A 3.2 kg laptop stands upright on a soccer robot, and this leg backs its right-hand edge. Taking x from the robot's centreline, y forwards from the front face of a cross bar and z from the deck, the leg meets M4 deck holes at (156.5, 15) and (166.5, 15), an M4 hole in the bar at x = 165, z = 251, and an M4 brace at x = 165, z = 147; the laptop's underside is at y = 12 and its edge at x = 174, with soft pads 20 x 70 mm between it and the leg at x = 163, z = 58 and 198. When another robot hits ours, the laptop pushes the leg back with 80 N at z = 137, while the bar holds its top; two are needed a year.

Held at the deck and at the bar, the leg works as a beam 251 mm long. The pads pass the 80 N push on as about 35 N at z = 58 and 45 N at z = 198, which bends the leg with up to 2.3 N m.

A flat strip 27 mm wide and 2 mm thick would see some 150 MPa at the brace's hole, short of the 190 MPa at which 5052-H32 yields, but it would bow by some 13 mm. A flange 16 mm deep along the outer edge brings the bow down to well under 1 mm and the stress to about 20 MPa. It also stands 2 mm outside the laptop's edge and stops it from sliding sideways.

So the leg is laser-cut from 2 mm sheet and bent twice: once for the flange and once for a 24 mm foot with its two bolt holes. 5052-H32 takes the 2 mm inside radius without cracking. A small notch where the two bends would meet lets each fold freely.

The face is wide enough for the 20 mm pads.

The part in build123d (millimetres):

```python
"""Right frame side. A leg: its face is y = 0, and its flange and foot turn to +y."""

import math
from build123d import *

SHEET, BEND_R = 2, 2
CLEAR = {3: 3.4, 4: 4.5, 5: 5.5, 6: 6.6}
FLOOR_GAP, PLATE, BLOCK_H = 16, 4, 40
Z_LOW = FLOOR_GAP + PLATE
Z_HIGH = Z_LOW + BLOCK_H
Z_TOP = Z_HIGH + PLATE
SPACER_L = 80
DECK = 3
Z_UNDER = Z_TOP + SPACER_L
Z_DECK = Z_UNDER + DECK
Z_BAR_SCREWS = 398
LEG_SCREW_X = 165
LEG_IN, LEG_OUT, LEG_FLANGE, LEG_H = 151, 178, 16, 260
LEG_FOOT, FOOT_HOLES, FOOT_HOLE_Y = 24, (156.5, 166.5), 15
Z_BRACE = 294


def sin(angle):
    return math.sin(math.radians(angle))


def cos(angle):
    return math.cos(math.radians(angle))


DOWN = (0, 0, -1)
RIGHT = (1, 0, 0)
AHEAD = (0, 1, 0)


def holes(d, points):
    """Round holes in the open sketch."""
    with Locations(*points):
        Circle(d / 2, mode=Mode.SUBTRACT)


def flange(start, end, out, rise, leg, angle=90, sheet=SHEET, radius=BEND_R):
    """A bend and its flat leg on the sheet's edge from start to end, which lie on the inside of the bend."""
    plane = Plane(origin=start, x_dir=out, z_dir=Vector(out).cross(Vector(rise)))
    at = lambda r, a, run=0: (r * sin(a) + run * cos(a), radius - r * cos(a) + run * sin(a))
    inner, outer = radius, radius + sheet
    with BuildSketch(plane) as section:
        with BuildLine():
            ThreePointArc(at(inner, 0), at(inner, angle / 2), at(inner, angle))
            Polyline(at(inner, angle), at(inner, angle, leg), at(outer, angle, leg), at(outer, angle))
            ThreePointArc(at(outer, angle), at(outer, angle / 2), at(outer, 0))
            Line(at(outer, 0), at(inner, 0))
        make_face()
    return Solid.extrude(section.sketch.face(), Vector(end) - Vector(start))


def through(d, *places):
    """Holes through a bent sheet, square to it."""
    with Locations(*places):
        Cylinder(d / 2, 4 * SHEET, mode=Mode.SUBTRACT)


BEND = BEND_R + SHEET

edge = LEG_OUT - BEND
with BuildPart() as leg:
    with BuildSketch(Plane.XZ):
        Polygon((LEG_IN, BEND), (edge - SHEET, BEND), (edge - SHEET, 2 * BEND), (edge, 2 * BEND), (edge, LEG_H), (LEG_IN, LEG_H), align=None)
        holes(CLEAR[4], [(LEG_SCREW_X, z - Z_DECK) for z in (Z_BRACE, Z_BAR_SCREWS)])
    extrude(amount=SHEET, dir=AHEAD)
    add(flange((edge, SHEET, 2 * BEND), (edge, SHEET, LEG_H), RIGHT, AHEAD, LEG_FLANGE - BEND))
    add(flange((LEG_IN, SHEET, BEND), (edge - SHEET, SHEET, BEND), DOWN, AHEAD, LEG_FOOT - BEND))
    through(CLEAR[4], *[(x, FOOT_HOLE_Y, 0) for x in FOOT_HOLES])

result = leg.part
```
